At the left end of a chemical manifold the return line has to leave at a right angle, toward the front, through 3/4 in flared tube (1-20 UNEF, 16 mm bore). Take the header's end face and the 16 mm gallery axis as datums. The face has a pocket 32 mm square and 3.8 mm deep, corners R4 above and R15 below, with a 22 × 2 mm O-ring in its floor.

On the face lies a 2.5 mm steel leg, open at the top, whose opening, 32.6 mm wide with lower corners R15, ends 13.3 mm below the axis. On that lies a 1.5 mm fork plate with a 25.6 mm slot, open downward. Screw heads on a 42 × 27.5 mm pattern stand up to 10.2 mm off the header, and a flare nut 34 mm across must turn above them. Liquid is acid or solvent at up to 90 °C and 4.1 bar, which pushes the joint apart with 218 N. The quantity is 100 a year, with no money for a mould.

Without a mould the elbow is milled from a sawn PTFE blank, and its ports are turned in soft jaws. The 28 mm cube at the corner gives flat faces to grip and 6 mm of wall round the bore.

Two straight 16 mm drillings meet inside. Each runs 4 mm past the corner so that they open well into each other, and the drill point still leaves 5 mm of wall.

The flange is 31.8 mm square, so it cannot turn in the pocket. The nut's torque acts about the flare axis and tips the flange instead, so a 28 mm spanner must hold the cube, top and bottom, while the nut is tightened or loosened. The flange is 6.5 mm thick and stands 0.2 mm above the leg, which makes the fork plate spring onto it. Below, it is cut back 3 mm so that the leg hooks over a toe. A waist of 25 mm takes the fork.

An 11.5 mm neck puts the flare axis 28.2 mm from the header, so a 34 mm nut clears the screw heads by at least 1 mm. The flare thread starts 4 mm off the cube, to keep the threading tool clear of the flange.

CAD program (OpenSCAD, mm):

```openscad
// Elbow fitting. The origin is where the bore axes cross, 28.2 mm off the header's end face;
// x points to the front, y up, z away from the header.

$fn = 96;
eps = 0.01;

// 3/4 in flare for PFA tube, 1-20 UNEF
THREAD = 25.4;
PITCH = 25.4 / 20;
NOSE = 20.5;
BORE = 16;

NOSE_L = 15.5;
NOSE_CHAMFER = 1.8;
PLAY = 0.2;
FLANGE_D = 32;  // width of the pocket; the flange is smaller by PLAY
FLANGE_T = 4;
NIP = 0.2;  // the flange stands proud of the leg, so that the screws spring the fork plate onto it
POCKET = FLANGE_T - NIP;
FLANGE_R = 4;  // the corners keep the flange from turning in its pocket
FORK_T = 1.5;
NECK_D = 27.5;  // the fork plate straddles a waist behind the flange
WAIST = 25;
SHEET_PLAY = 0.3;  // along the waist
LEG_T = 2.5;
ELBOW_NECK = 11.5;
ELBOW = 28;
ELBOW_FLARE_L = 31;
ELBOW_OVERRUN = 4;  // each bore runs past the corner
ELBOW_RELIEF = 4;  // the flange keeps the threading tool off the body
END_FLANGE_T = FLANGE_T + LEG_T;  // reaches through the leg to the fork plate
END_FLANGE_R = 15;  // below, where the fork plate is open, the flange is round and hooks behind the leg
TOE = 3;

ELBOW_ROOT = THREAD - 1.4 * PITCH;
ELBOW_TIP = ELBOW / 2 + ELBOW_FLARE_L;
ELBOW_BACK = ELBOW / 2 + ELBOW_NECK + END_FLANGE_T;

function drill_point(d) = d / 2 / tan(59);

// A solid of revolution about z from [diameter, z] corners.
module turned(profile) {
    rotate_extrude()
        polygon([for (p = profile) [p[0] / 2, p[1]]]);
}

// A blind hole down from z = 0.
module drilled(d, depth) {
    turned([[0, eps], [d, eps], [d, -depth], [0, -depth - drill_point(d)]]);
}

// Outline of a flange, rounder at its lower corners.
module flange_face(size, lower = FLANGE_R) {
    play = (size - FLANGE_D) / 2;
    hull()
        for (x = [-1, 1], corner = [[-1, lower + play], [1, FLANGE_R + play]]) {
            r = corner[1];
            translate([x * (size / 2 - r), corner[0] * (size / 2 - r)])
                circle(r);
        }
}

// A flare port: the nut's thread, then the nose that enters the tube.
module flare() {
    root = ELBOW / 2 + ELBOW_RELIEF;
    shoulder = ELBOW_TIP - NOSE_L;
    lead = 0.7 * PITCH;
    turned([
        [0, 0], [ELBOW_ROOT, 0], [ELBOW_ROOT, root],
        [THREAD, root], [THREAD, shoulder - lead], [THREAD - 2 * lead, shoulder],
        [NOSE, shoulder], [NOSE, ELBOW_TIP - NOSE_CHAMFER],
        [NOSE - 2 * NOSE_CHAMFER, ELBOW_TIP], [0, ELBOW_TIP]
    ]);
}

// A neck with its flange: the fork plate bears on top and sides, the leg on the toe.
module flanged() {
    back = ELBOW / 2 + ELBOW_NECK;
    size = FLANGE_D - PLAY;

    cylinder(d = NECK_D, h = back - FORK_T - SHEET_PLAY);
    cylinder(d = WAIST, h = back + eps);

    translate([0, 0, back])
        linear_extrude(LEG_T + NIP + eps)
            intersection() {
                flange_face(size, END_FLANGE_R);
                translate([0, TOE])
                    flange_face(size, END_FLANGE_R);
            }
    translate([0, 0, back + LEG_T + NIP])
        linear_extrude(POCKET)
            flange_face(size, END_FLANGE_R);
}

difference() {
    union() {
        cube(ELBOW, center = true);
        rotate([0, 90, 0]) flare();
        rotate([0, 180, 0]) flanged();
    }
    for (port = [[[0, 90, 0], ELBOW_TIP], [[180, 0, 0], ELBOW_BACK]])
        rotate(port[0])
            translate([0, 0, port[1]])
                drilled(BORE, port[1] + ELBOW_OVERRUN);
}
```
